A servo motor needs a lid over its resolver that keeps out jets of water and can be taken off for service. Heights are from the seat in the rear housing, positive outward. The housing offers a 52 H8 bore from -7 to -1.6, widening to 52.9 at -0.2, and its rear face stands at +4; nothing may project beyond that. Four M3 threads, 6.6 deep, lie at (±15.5, ±24.3), each in a pocket of radius 3.9 that opens to the bore. Beside each pocket is a notch, open to the rear and 1.2 deeper than the seat, which lets a blade about 1 mm under whatever fills the pocket. Inside, a turning shaft end of 8 mm reaches -1.5 and its 15 mm nut -2.4. The housing passes 100 °C. Make 5,000 a year.

The lid is sealed on its rim, so the screws only hold it and need no seal. It is die-cast in A380 with its screw holes, and only the skirt is turned.

The skirt is 6.5 long, which ends 0.5 short of the bore's floor. It has a groove for a 1.5 O-ring: 1.2 is left between groove and bore, a squeeze of a fifth. The cast inside leans 4 degrees to leave the die, and at least 1.6 mm of metal stays under the groove.

The plate is 2.2 thick. An M3 button head adds 1.65, so everything ends 0.15 below the rear face. Four lugs of radius 3.6 reach out to the screws with 0.3 play in their pockets. For service, two blades in opposite notches lift the lid by its lugs against the grip of the O-ring. The plate's flat underside stays 1.5 clear of the shaft end.

The model, in FreeCAD:

```python
"""Rear cover."""

import math
import FreeCAD as App
import Part
from FreeCAD import Vector

LEAD_IN = 0.5
SPIGOT_PLAY = 0.04
REAR_BORE = 52
REAR_MOUTH = 52.9
CAST_R = 1
COVER_T, COVER_SKIRT, COVER_LAND, COVER_WALL = 2.2, 6.5, 1.2, 2.8
EAR_X, EAR_Y, EAR_R, EAR_ROOM = 15.5, 24.3, 3.6, 0.3
GROOVE_W = 2
GROOVE_DEEP = 1.2
SCREWS = {2.5: (0.45, 2.7, 4.5, 2.5, 2), 3: (0.5, 3.4, 5.5, 3, 2.5), 4: (0.7, 4.5, 7, 4, 3)}
EARS = [(sx * EAR_X, sy * EAR_Y) for sx, sy in ((1, 1), (-1, 1), (-1, -1), (1, -1))]


def lean(length, angle):
    return length * math.tan(math.radians(angle))


def half_section(*points):
    """The outline of a round piece, from points of radius and depth; a third number rounds that corner."""
    corners = [Vector(point[0], 0, point[1]) for point in points]
    edges = []
    last = corners[-1]
    for i, point in enumerate(points):
        corner = corners[i]
        if len(point) == 3:
            radius = point[2]
            back = (corners[i - 1] - corner).normalize()
            ahead = (corners[(i + 1) % len(corners)] - corner).normalize()
            half = back.getAngle(ahead) / 2
            reach = radius / math.tan(half)
            start, end = corner + back * reach, corner + ahead * reach
            middle = corner + (back + ahead).normalize() * (radius / math.sin(half) - radius)
            edges.append(Part.LineSegment(last, start).toShape())
            edges.append(Part.Arc(start, middle, end).toShape())
            last = end
        else:
            edges.append(Part.LineSegment(last, corner).toShape())
            last = corner
    return Part.Face(Part.Wire(edges))


def ears(radius):
    """Four lugs that reach from the round of the cover to its screws."""
    lugs = []
    for x, y in EARS:
        inner, outer = Vector(0.8 * x, 0.8 * y, 0), Vector(x, y, 0)
        along = Vector(x, y, 0).normalize() * radius
        side = Vector(-along.y, along.x, 0)
        outline = Part.Wire([
            Part.LineSegment(inner - side, outer - side).toShape(),
            Part.Arc(outer - side, outer + along, outer + side).toShape(),
            Part.LineSegment(outer + side, inner + side).toShape(),
            Part.LineSegment(inner + side, inner - side).toShape(),
        ])
        lugs.append(Part.Face(outline).extrude(Vector(0, 0, COVER_T)))
    return lugs


def spigot_outline(outside, tip, length, land):
    """A spigot's outside with its lead-in and O-ring groove, from the tip on."""
    r, root = (outside - SPIGOT_PLAY) / 2, outside / 2 - GROOVE_DEEP
    start = tip + land
    return [(r - LEAD_IN, tip), (r, tip + LEAD_IN), (r, start), (root, start), (root, start + GROOVE_W), (r, start + GROOVE_W), (r, tip + length)]


def skirt_inside():
    """The cast inside of the cover's skirt, from the plate to the tip."""
    r = REAR_BORE / 2 - COVER_WALL
    foot = r - lean(COVER_SKIRT, 4)
    return [(r, 0), (r, COVER_T / 2), (foot - 2, COVER_T / 2), (foot - 2, 0), (foot, 0, CAST_R), (r, -COVER_SKIRT)]


def cover_plate():
    plate = Part.makeCylinder(REAR_MOUTH / 2 - EAR_ROOM, COVER_T)
    plate = plate.multiFuse(ears(EAR_R)).removeSplitter()
    for x, y in EARS:
        plate = plate.cut(Part.makeCylinder(SCREWS[3][1] / 2, COVER_T + 2, Vector(x, y, -1)))
    return plate


skirt = half_section(*spigot_outline(REAR_BORE, -COVER_SKIRT, COVER_SKIRT, COVER_LAND), *skirt_inside())
skirt = skirt.revolve(Vector(0, 0, 0), Vector(0, 0, 1), 360)
cover = cover_plate().fuse(skirt).removeSplitter()

result = cover
Part.show(result)
```
